- Carries a bought wheel on the driven axle of a road robot. 120 are needed a year.
- Datum: the axle's 38 mm shoulder, against which this part is clamped; distances run outward along the axle.
- Axle: 28 mm seat with an 8 × 7 × 56 parallel key. A sleeve of 39 mm outside diameter presses on the far end at 60 mm, drawn up by a locknut.
- Wheel: its 8 mm disc lies from 14 to 22 mm. It has a 60 mm centre hole and four M10 screws on a 100 mm circle, put in from outside. Ribs inside the rim begin at 132 mm diameter.
- Loads: 116 N m from the brake, 1.4 kN of weight, and 1.1 kN sideways at the tyre's 198 mm radius.
- Wet, salted roads.

The key decides whether aluminium will do. The brake puts 116 N m / 14 mm = 8.3 kN on it. Over 48 mm of straight flank and 3 mm of depth in the hub that is 58 MPa, which 6061-T6 carries. So the hub is turned and bored from bar, then drilled, tapped and broached.

The flange is 124 mm across, which leaves 7 mm outside the M10 threads and stays clear of the rim's ribs. It is 14 mm thick, so a 20 mm screw through the disc finds 12 mm of thread. A 59.9 mm spigot centres the wheel, and the screws only clamp it.

Beyond the spigot the boss drops to 44 mm. That leaves 4.7 mm over the keyway, and the boss runs on to the sleeve so that the key has its full length.

The model, in build123d:

```python
"""Hub. Z runs outward along the axle; z = 0 is the middle of the wheel, 20 mm out from the axle's shoulder."""

import math
from build123d import *

CUT = Mode.SUBTRACT


def polar(radius, angle, centre=(0, 0)):
    return centre[0] + radius * math.cos(math.radians(angle)), centre[1] + radius * math.sin(math.radians(angle))


def circle_of(count, diameter, start=45, centre=(0, 0)):
    return [polar(diameter / 2, start + 360 * k / count, centre) for k in range(count)]


WHEEL_BOLTS, RIM_BORE, RIM_DISC = circle_of(4, 100), 60, (-6, 2)
HUB_SEAT_D = 28
HUB = (-20, 40)
HUB_FLANGE_D = 124
HUB_D = 44
HUB_KEY = (8, 7, 56)


def outline(*corners):
    """A sketch through corners (x, y) or (x, y, radius)."""
    with BuildSketch() as sketch:
        Polygon(*[c[:2] for c in corners], align=None)
        for x, y, radius in [c for c in corners if len(c) > 2]:
            fillet(sketch.vertices().sort_by_distance((x, y, 0))[0], radius)
    return sketch.sketch


def block(xs, ys, zs, mode=Mode.ADD):
    with Locations(tuple(sum(pair) / 2 for pair in (xs, ys, zs))):
        Box(*(abs(b - a) for a, b in (xs, ys, zs)), mode=mode)


def pins(diameter, points, way, length, mode=Mode.ADD):
    with Locations(*[Plane(Vector(p), z_dir=way) for p in points]):
        Cylinder(diameter / 2, length, align=(Align.CENTER, Align.CENTER, Align.MIN), mode=mode)


def drill(diameter, points, way, depth):
    pins(diameter, points, way, depth, CUT)


def through(diameter, points, plane=Plane.XY, reach=30):
    """Holes square to a plane, to reach on either side of it."""
    drill(diameter, [plane.from_local_coords((*p, -reach)) for p in points], plane.z_dir, 2 * reach)


def turned(*corners):
    """A half section about Z through corners (radius, z) or (radius, z, chamfer)."""
    points = []
    for k, corner in enumerate(corners):
        at = Vector(corner[:2])
        beside = [Vector(corners[j % len(corners)][:2]) for j in (k - 1, k + 1)]
        points += [at + (p - at).normalized() * corner[2] for p in beside] if len(corner) > 2 else [at]
    return Plane.XZ * outline(*[(p.X, p.Y) for p in points])


def turn(*corners, mode=Mode.ADD):
    revolve(turned(*corners), Axis.Z, mode=mode)


def key_floor(key, shaft):
    return shaft / 2 - {6: 3.5, 8: 4, 10: 5}[key[0]]


def key_roof(key, shaft):
    return key_floor(key, shaft) + key[1] + 0.3


def keyway(key, bore, start, end, side=1):
    block((0, side * key_roof(key, bore)), (-key[0] / 2, key[0] / 2), (start, end), CUT)


(back, front), bore, pilot = HUB, HUB_SEAT_D / 2, RIM_BORE / 2 - 0.05
with BuildPart() as hub:
    turn((bore, back, 0.5), (HUB_FLANGE_D / 2, back, 1), (HUB_FLANGE_D / 2, RIM_DISC[0], 1), (pilot, RIM_DISC[0]), (pilot, 8, 1), (HUB_D / 2, 8), (HUB_D / 2, front, 1), (bore, front, 0.5))
    through(10, WHEEL_BOLTS)
    keyway(HUB_KEY, HUB_SEAT_D, back, front)

result = hub.part
```
